Please design the top cover for the left camera case of a tilting head. It shows, and it gets a smooth white finish.

Datum: tilt axis; x outboard from the head's centre plane, y forward, z up. The case's rim is flat at z = 44. It runs from x = 38 to 169 and y = -85 to 85, with corner radii of 12 inboard, 45 at the outer rear and 34 at the outer front. Screws come up through 3 mm seats in the rim's plane, in 3.4 holes, at (68, -58), (68, 58) and (148, 0).

The camera inside reaches z = 28. The case tilts 48° each way. Behind it, a fixed housing stands 107 from the axis and reaches out to x = 70, so the cover must swing past it. The cover carries only itself. Indoor air up to 35 °C; 150 a year.

The cover carries no load but is seen from all sides. At 150 a year I print it in PA12 powder, fill it and paint it white.

It follows the case's rim exactly, with 2.5 mm walls and an 11 mm radius round the top. The top slopes from 13 mm high at the rear to 33 mm at the front.

The low rear is needed. Its sharp corner would lie √(85² + 57²) = 102 mm from the axis, so it passes the housing at 107 mm. A rear as high as the front would reach about 110 mm even with its radius, and would strike when the camera looks up.

Three 8 mm bosses stand on the case's screw seats. Each has a 2.3 mm hole, 11 mm deep, for a 2.9 × 13 thread-forming screw that goes 10 mm in. No screw breaks the visible face.

CAD program (CadQuery, mm):

```python
"""Case lid left. The origin is on the tilt axis, in the head's centre plane. Here x points to the head's right, so the lid, drawn as the right one and mirrored, lies at negative x."""

import cadquery as cq

PILOT = 2.3
PRINT_WALL = 2.5
CASE_X, CASE_HALF, CASE_Z, CASE_R = (38, 169), 85, (-58, 44), (12, 45, 34)  # corners: inner, rear, front
CASE_LID, LID_RISE = 13, 20  # the lid rises toward the front
CASE_LID_SCREWS = [(68, -58), (68, 58), (148, 0)]


def case_plan(inset, height):
    """A camera case from its rim up; the origin is on the tilt axis."""
    x0, x1 = CASE_X[0] + inset, CASE_X[1] - inset
    inner, rear, front = (v - inset for v in CASE_R)
    return (
        cq.Workplane("XY", origin=((x0 + x1) / 2, 0, CASE_Z[1]))
        .rect(x1 - x0, 2 * (CASE_HALF - inset))
        .extrude(height)
        .edges("|Z and <X").fillet(inner)
        .edges("|Z and >X and <Y").fillet(rear)
        .edges("|Z and >X and >Y").fillet(front)
    )


def lid_body(inset):
    low, high = CASE_Z[1], CASE_Z[1] + CASE_LID - inset
    middle = high + LID_RISE / 2
    below_slope = (
        cq.Workplane("YZ")
        .polyline([
            (-2 * CASE_HALF, low - 1),
            (2 * CASE_HALF, low - 1),
            (2 * CASE_HALF, middle + LID_RISE),
            (-2 * CASE_HALF, middle - LID_RISE),
        ])
        .close()
        .extrude(CASE_X[1] + 10)
    )
    return (
        case_plan(inset, CASE_LID + 2 * LID_RISE)
        .intersect(below_slope)
        .faces(">Z").edges().fillet(11 - inset)
    )


def make_case_lid_right():
    low = CASE_Z[1]
    lid = lid_body(0).cut(lid_body(PRINT_WALL))
    for x, y in CASE_LID_SCREWS:
        length = CASE_LID + LID_RISE * (y + CASE_HALF) / (2 * CASE_HALF) - 1.5
        lid = lid.union(cq.Workplane("XY", origin=(x, y, low)).circle(8 / 2).extrude(length))
    holes = cq.Workplane("XY", origin=(0, 0, low)).pushPoints(CASE_LID_SCREWS).circle(PILOT / 2).extrude(11)
    return lid.cut(holes)


result = make_case_lid_right().mirror("YZ")
```
